- Links a servo's output gear to its position sensor. Any slack here shows up as error at the arm.
- Gear side: a pocket 7.6 x 3.9 mm, 2.6 mm deep, with 1.2 mm corner radii, open downward. The coupler must stay in it for good.
- Sensor side: a 3 mm brass shaft with two flats, 2.0 mm apart, rises 2.3 mm into the pocket, on its centre. It enters blind during assembly, flats parallel to the pocket's long side.
- The shaft may run slightly off centre and must not be forced sideways.
- Torque: 2 N·mm to turn the sensor, through 200 degrees, both ways.
- Some grease about.
- 20,000 a year.

No slack, yet some give: that asks for a spring, and acetal makes a good small one that can be moulded in a single shot.

The block fills the pocket's length and is 0.08 mm wider than the pocket, so its two ends press in and hold. Between them a 5.2 mm slot leaves two jaws. The slot is 1.9 mm wide against flats of 2.0 mm, so each jaw springs out by 0.05 mm and keeps its grip in both directions. The grip is estimated to hold 40 N·mm, against the 2 that the sensor needs.

Behind each jaw the outside is relieved by 0.2 mm. Without this the pocket's wall would back the jaw, and it could not follow a shaft that runs off centre.

A 0.3 mm chamfer round the slot's mouth guides the shaft in blind; another on the upper outside edge starts the block in its pocket.

The model, in FreeCAD:

```python
"""Sensor coupler. Its ends are pressed into the output gear; the jaws between them grip the potentiometer's blade, which enters from below."""

import FreeCAD as App
import Part
from FreeCAD import Vector

LEAD_IN = 0.3
POCKET_LENGTH, POCKET_WIDTH, POCKET_CORNER, POCKET_DEPTH = 7.6, 3.9, 1.2, 2.6  # holds the sensor coupler
POT_BLADE = 2.0
COUPLER_PRESS, BLADE_GRIP = 0.08, 0.1  # across the pocket, across the blade
JAW_LENGTH, JAW_RELIEF = 5.2, 0.2  # the relief behind each jaw lets it give to the shaft's run-out


def rounded_block(length, width, corner):
    block = Part.makeBox(length, width, POCKET_DEPTH, Vector(-length / 2, -width / 2, 0))
    upright = [e for e in block.Edges if abs(e.CenterOfMass.z - POCKET_DEPTH / 2) < 0.01]
    return block.makeFillet(corner, upright)


def relief_slot(y):
    x, r = JAW_LENGTH / 2 - JAW_RELIEF, JAW_RELIEF
    outline = [
        Part.LineSegment(Vector(-x, y - r, 0), Vector(x, y - r, 0)),
        Part.Arc(Vector(x, y - r, 0), Vector(x + r, y, 0), Vector(x, y + r, 0)),
        Part.LineSegment(Vector(x, y + r, 0), Vector(-x, y + r, 0)),
        Part.Arc(Vector(-x, y + r, 0), Vector(-x - r, y, 0), Vector(-x, y - r, 0)),
    ]
    return Part.Face(Part.Wire([c.toShape() for c in outline])).extrude(Vector(0, 0, POCKET_DEPTH))


width = POCKET_WIDTH + COUPLER_PRESS
coupler = rounded_block(POCKET_LENGTH, width, POCKET_CORNER)
top_edges = [e for e in coupler.Edges if e.CenterOfMass.z > POCKET_DEPTH - 0.01]
coupler = coupler.makeChamfer(LEAD_IN, top_edges)

coupler = coupler.cut(rounded_block(JAW_LENGTH, POT_BLADE - BLADE_GRIP, 0.5))
blade_entry = [
    e for e in coupler.Edges
    if e.CenterOfMass.z < 0.01
    and abs(e.CenterOfMass.x) < JAW_LENGTH / 2 + 0.01
    and abs(e.CenterOfMass.y) < POT_BLADE / 2
]
coupler = coupler.makeChamfer(LEAD_IN, blade_entry)

for y in (-width / 2, width / 2):
    coupler = coupler.cut(relief_slot(y))

result = coupler
Part.show(result)
```
